One carrier is to hold all the video equipment, so that it can be wired on the bench and slid into a drone's nose from behind. Stations count forward; X is sideways, Y up; the axis is the origin.

- Transmitter: 33 x 33 mm, underside on the axis plane, centred at station 214, M2 threads on a 25.5 mm square. It gives off 9 W, and air comes from below.
- Camera: 19 mm wide and high, on the axis, rear face at station 247, an M2 thread in each side at 257.
- Two antennas, 6 mm across and 20 long, below the transmitter, square to the flight path and to each other.
- Nose shell: M3 threads at (±29.5, -7), seat at station 203.5; one M3 screw through the belly at 246, square to the skin, with its seat 3.6 under the skin. Outside radius 38.7 at 200, 33.5 at 230, 24.4 at 260; wall 2. At the rear, up to station 198, a thick rim narrows the bore to a radius of 36.3.

100 a year. Vibration reaches it from four rotors.

A deck with ears, cheeks, a post and slanting holders is simplest as a single powder print, which needs no supports. PA12 damps more than metal does, but a tray that is screwed hard to the shell still passes the rotors' vibration on to the camera. The first flight must show whether the picture stays steady.

The deck is 2.5 mm thick and stays 1.2 mm clear of the shell's wall, and about 0.5 mm clear of the rim at the shell's rear. A 20 x 20 mm vent under the transmitter lets the air reach it, and windows beside it save mass. Ahead of station 246 the middle is open for the camera, which sits between two 2.5 mm cheeks, 19.4 mm apart. A gap of 19 mm would leave the 19 mm camera no clearance, and a print that comes out 0.3 mm narrow wouldn't take it. At 19.4 mm such a print still leaves 0.1 mm; thin M2 washers beside the camera take up any play.

Three points fix the tray: two 3 mm ears at the rear, and an 8 mm post that stands on the belly and props the deck just behind the camera. Three points don't rock on a shell that isn't quite true.

The antennas are glued into 6.4 mm rings on stems. Each ring leans 45°, one to each side, which sets the antennas square to each other.

The model, in CadQuery:

```python
"""Nose tray."""

import math
import cadquery as cq

FORE = [(-30, 21.2), (-6, 25.4), (24, 30.2), (60, 34.6), (100, 38.2), (140, 40), (170, 40.2),
        (200, 38.7), (230, 33.5), (260, 24.4), (280, 14.2), (291, 0)]  # station, radius
OUTSIDE = 50  # a radius clear of the whole body
WALL = 2
GLUE_LINE = 0.2  # a side, in round seats
BOSS_D = 8
M3_CLEAR, M2_CLEAR = 3.4, 2.4
M3_INSERT_D = 4
M3_INSERT_HOLE_L = 7
ARMS = (45, 135, 225, 315)  # directions of the transmitter's four screws from its middle, in degrees
DECK_Z, DECK_END, DECK_T = 198, 254, 2.5  # the nose tray; its top lies on the body axis
DECK_EAR_X, DECK_EAR_Y, DECK_EAR_Z, DECK_EAR_T = 29.5, -7, 200.5, 3
DECK_CORNERS, DECK_GAP = (DECK_Z, 212, 226, 240, DECK_END), 1.2  # stations of the tray's edge, and its gap to the shell
DECK_VENT, DECK_CORNER_R = 20, 4
DECK_WINDOWS = [(214, 25, 18, 10), (238, 20, 10, 8), (237, 8, 9, 9)]  # station, across, length, width
POST_Z = 246
POST_PAD_T = 3.6
VTX_Z = 214
VTX_HOLES = 25.5
CAMERA_Z = 257
CAMERA_SIDE = 19
CAMERA_PLAY = 0.2  # a side, so that a narrow print still takes the camera
CHEEK_T, CHEEK_H, CHEEK_L, CHEEK_Z = 2.5, 11, 14, 255
CAMERA_BAY_Z = 246  # the tray is open ahead of it
ANTENNA_X, ANTENNA_Y, ANTENNA_Z, ANTENNA_D, ANTENNA_L = 18, -20, 216, 6, 20  # square to the flight path and to each other
HOLDER_L, HOLDER_WALL, HOLDER_STEM = 6, 1.2, 3  # the antennas are glued into these
SIDES = (1, -1)


def polar(radius, degrees):
    return radius * math.cos(math.radians(degrees)), radius * math.sin(math.radians(degrees))


def meridian(depth=0):
    """The fore body's outline as (radius, station), on the skin or at a depth under it."""
    points = [cq.Vector(r, z, 0) for z, r in FORE]
    ends = [points[1] - points[0], cq.Vector(-1, 0, 0)]
    curve = cq.Edge.makeSpline(points, tangents=ends)
    if not depth:
        return curve
    inner = []
    for k in range(31):
        s = math.sin(math.pi / 2 * k / 30)
        tangent = curve.tangentAt(s)
        inner.append(curve.positionAt(s) + cq.Vector(-tangent.y, tangent.x, 0) * depth)
    return cq.Edge.makeSpline([*inner[:-1], cq.Vector(0, inner[-1].y, 0)], tangents=ends)


def on_skin(station, depth=0):
    """Radius of the fore body at a station, and the slope of its skin in degrees."""
    curve, low, high = meridian(depth), 0.0, 1.0
    for _ in range(30):
        middle = (low + high) / 2
        low, high = (middle, high) if curve.positionAt(middle).y < station else (low, middle)
    tangent = curve.tangentAt(low)
    return curve.positionAt(low).x, math.degrees(math.atan2(tangent.x, tangent.y))


def plan(height=0):
    """A plane that faces up; its x runs along the body and its y along X."""
    return cq.Plane(origin=(0, height, 0), xDir=(0, 0, 1), normal=(0, 1, 0))


def on_belly(station):
    """A plane on the belly's middle line, tangent to the skin."""
    radius, slope = on_skin(station)
    return cq.Plane(origin=(0, -radius, station), xDir=(1, 0, 0), normal=(0, *polar(1, 180 + slope)))


def antenna_place(side):
    """A plane in the middle of a video antenna, whose z points to its lead."""
    return cq.Plane(origin=(side * ANTENNA_X, ANTENNA_Y, ANTENNA_Z), xDir=(0, 0, 1), normal=(side, 1, 0))


def rounded(length, width, radius):
    """A rectangle with round corners."""
    return cq.Sketch().rect(length, width).vertices().fillet(radius)


DECK_SCREWS = [(DECK_EAR_X, DECK_EAR_Y), (-DECK_EAR_X, DECK_EAR_Y)]
VTX_SCREWS = [polar(VTX_HOLES / math.sqrt(2), a) for a in ARMS]

gap = CAMERA_SIDE / 2 + CAMERA_PLAY
edge = [(z, round(on_skin(z, WALL)[0] - DECK_GAP, 1)) for z in DECK_CORNERS]

# the post
seat = cq.Workplane(on_belly(POST_Z)).workplane(offset=-POST_PAD_T)
post = (
    seat.circle(BOSS_D / 2).extrude(-OUTSIDE)
    .cut(seat.circle(M3_INSERT_D / 2).extrude(-M3_INSERT_HOLE_L))
    .cut(cq.Workplane(plan(-DECK_T)).center(POST_Z, 0).rect(2 * OUTSIDE, 2 * OUTSIDE).extrude(OUTSIDE))
)

# the deck
half = [(CAMERA_BAY_Z, gap), (DECK_END, gap), *edge[::-1]]
deck = cq.Workplane(plan()).polyline(half + [(z, -x) for z, x in half[::-1]]).close().extrude(-DECK_T)
for z, x, length, width in DECK_WINDOWS:
    deck = (
        deck.pushPoints([(z, side * x) for side in SIDES])
        .placeSketch(rounded(length, width, 2))
        .cutBlind(-DECK_T)
    )
deck = (
    deck.pushPoints([(VTX_Z, 0)])  # air reaches the transmitter's underside
    .placeSketch(rounded(DECK_VENT, DECK_VENT, DECK_CORNER_R))
    .cutBlind(-DECK_T)
    .pushPoints([(VTX_Z + z, x) for z, x in VTX_SCREWS])
    .circle(M2_CLEAR / 2)
    .cutBlind(-DECK_T)
)

# ears
ear_plane = cq.Workplane("XY", origin=(0, 0, DECK_EAR_Z))
ears = (
    ear_plane.pushPoints(DECK_SCREWS).circle(BOSS_D / 2).extrude(DECK_EAR_T)
    .union(
        ear_plane.pushPoints([(x, y / 2) for x, y in DECK_SCREWS])
        .rect(BOSS_D, -DECK_EAR_Y)
        .extrude(DECK_EAR_T)
    )
    .cut(ear_plane.pushPoints(DECK_SCREWS).circle(M3_CLEAR / 2).extrude(DECK_EAR_T))
)

tray = deck.union(post).union(ears)

for side in SIDES:  # camera cheeks
    cheek = (
        cq.Workplane("YZ", origin=(side * gap, 0, 0))
        .pushPoints([(0, CHEEK_Z)])
        .placeSketch(rounded(CHEEK_H, CHEEK_L, DECK_CORNER_R))
        .extrude(side * CHEEK_T)
        .pushPoints([(0, CAMERA_Z)])
        .circle(M2_CLEAR / 2)
        .cutBlind(side * CHEEK_T)
    )
    tray = tray.union(cheek)

for side in SIDES:  # antenna holders on stems
    stem = (
        cq.Workplane("XY", origin=(side * ANTENNA_X, ANTENNA_Y, ANTENNA_Z))
        .box(HOLDER_STEM, -ANTENNA_Y - 1, HOLDER_STEM, centered=(True, False, True))
    )
    holder = (
        cq.Workplane(antenna_place(side))
        .circle(ANTENNA_D / 2 + GLUE_LINE + HOLDER_WALL)
        .extrude(HOLDER_L / 2, both=True)
    )
    antenna = (
        cq.Workplane(antenna_place(side))
        .circle(ANTENNA_D / 2 + GLUE_LINE)
        .extrude(ANTENNA_L / 2, both=True)
    )
    tray = tray.union(stem).union(holder).cut(antenna)

result = tray
```
